- Four leads, Ø0.85 to Ø1.5, pass through a hollow steel shaft that turns up to 160° each way. Something at each end must keep them off its edges.
- Datum: outer face of the part that holds the guard.
- Upper seat: a Ø8.6 hole in a metal plate; the shaft's end lies 1.0 mm below the face. Screw and dowel holes begin 5.7 mm from the axis.
- Lower seat: a Ø8.6 hole in a circuit board 1 mm thick; the shaft's end lies 1.5 mm from the face.
- Shaft bore: Ø6.6, on the same axis.
- Plugs up to 4.2 mm across go through at assembly.
- Leads turn sideways just beyond, on a 3 mm radius or more, and twist in use.
- Indoors, up to 70 °C. One design for both ends, 200,000 a year.

Leads that twist and bend against an edge need a soft, smooth mouth, so the guard is moulded in EPDM.

The bore is 5.2 mm. It passes the 4.2 mm plugs and stands 0.7 mm inside the shaft's bore all round, so the leads touch rubber before they reach steel. On the outer side the bore opens with a 0.9 mm radius, the full thickness of the flange, where the leads turn away.

A Ø8.56 spigot enters either Ø8.6 hole. It is 0.8 mm long, which leaves 0.2 mm to the turning shaft at the upper seat and 0.7 mm at the lower, so one part serves both. Its tip is tapered to find the hole.

The flange is Ø10.2 and 0.9 mm thick. It gives a ring 0.8 mm wide to bond to the face, and stops 0.6 mm short of the nearest hole.

The model, in build123d:

```python
"""Pan grommet."""

import math
from types import SimpleNamespace
from build123d import *

ENCODER_T = 1.5
COLLAR_L = 0.3
HUB_FLANGE_T = 1.5
CUP_T = 0.76
COIL_Z = 2.9
LEAD_SLOT = 2.4
LEAD_ANGLE = 270
GROMMET_L, GROMMET_T, GROMMET_LAP = 0.8, 0.9, 0.8
STATOR_SCREW_ANGLES, ROTOR_SCREW_ANGLES = (90, 210, 330), (0, 135, 225)
STATOR_DOWEL_ANGLE, ROTOR_DOWEL_ANGLE = 30, 180
PAN = SimpleNamespace(name="Pan", seat=21.5, cup_d=28.5, stator_d=24, tube_d=15.6, stack=4, coil=1, slots=12, poles=14, tooth=1.8, yoke=0.9,
                      shaft_d=8, bore=6.6, grommet_bore=5.2, bearing_d=14, bearing_w=4, pilot_l=2.8, flange_d=25, screw_r=10.4, lead_r=10.8, hub_d=18, rotor_screw_r=6.7,
                      wave_t=0.15, wave_h=0.2, wave_free=0.5, groove_d=7.6, clip_t=0.8, clip_lug=3.2, clip_b=1.5, clip_land=0.7, encoder_d=12)
TILT = SimpleNamespace(name="Tilt", seat=-19.3, cup_d=20, stator_d=16.6, tube_d=11.6, stack=4, coil=0.8, slots=9, poles=12, tooth=1.6, yoke=0.6,
                       shaft_d=6, bore=4.7, grommet_bore=3.9, bearing_d=10, bearing_w=3, pilot_l=1, flange_d=18.8, screw_r=7.7, lead_r=7.2, hub_d=15.4, rotor_screw_r=5.6,
                       wave_t=0.1, wave_h=0.15, wave_free=0.4, groove_d=5.7, clip_t=0.7, clip_lug=2.7, clip_b=1.3, clip_land=0.55, encoder_d=10)
for motor in (PAN, TILT):
    motor.stack_z = COIL_Z + motor.coil
    motor.tube_top = motor.stack_z + motor.stack + motor.coil + 0.1
    motor.hub_z = motor.tube_top + COLLAR_L
    motor.cup_z = motor.hub_z + HUB_FLANGE_T
    motor.face = motor.cup_z + CUP_T
    motor.stub_d = motor.shaft_d + 0.6
    motor.bearings = (-motor.pilot_l, motor.tube_top - motor.bearing_w)
    motor.clip_z = -motor.pilot_l - motor.wave_h - motor.clip_t
    motor.shoulder = motor.clip_z - motor.clip_land  # the encoder's magnet seats here
    motor.end = motor.shoulder - ENCODER_T
    motor.slot_r = motor.tube_d / 2 + 0.6 + LEAD_SLOT / 2


def polar(radius, degrees):
    return radius * math.cos(math.radians(degrees)), radius * math.sin(math.radians(degrees))


for motor in (PAN, TILT):
    motor.stator_screws = [polar(motor.screw_r, a) for a in STATOR_SCREW_ANGLES]
    motor.rotor_screws = [polar(motor.rotor_screw_r, a) for a in ROTOR_SCREW_ANGLES]
    motor.stator_dowel, motor.rotor_dowel = polar(motor.screw_r, STATOR_DOWEL_ANGLE), polar(motor.rotor_screw_r, ROTOR_DOWEL_ANGLE)
    motor.lead_at = polar(motor.lead_r, LEAD_ANGLE)


def outline(*corners, plane=Plane.XZ):
    """A closed outline; a third number rounds that corner."""
    with BuildSketch(plane) as sketch:
        Polygon(*[c[:2] for c in corners], align=None)
        for corner in (c for c in corners if len(c) == 3):
            fillet(sketch.vertices().sort_by_distance((*corner[:2], 0))[0], corner[2])
    return sketch.sketch


m = PAN

r, bore = m.stub_d / 2 - 0.02, m.grommet_bore / 2
with BuildPart() as body:
    revolve(outline((bore, -GROMMET_L), (r - 0.1, -GROMMET_L), (r, 0.3 - GROMMET_L), (r, 0), (r + GROMMET_LAP, 0), (r + GROMMET_LAP, GROMMET_T), (bore, GROMMET_T, GROMMET_T)), Axis.Z)

result = body.part
```
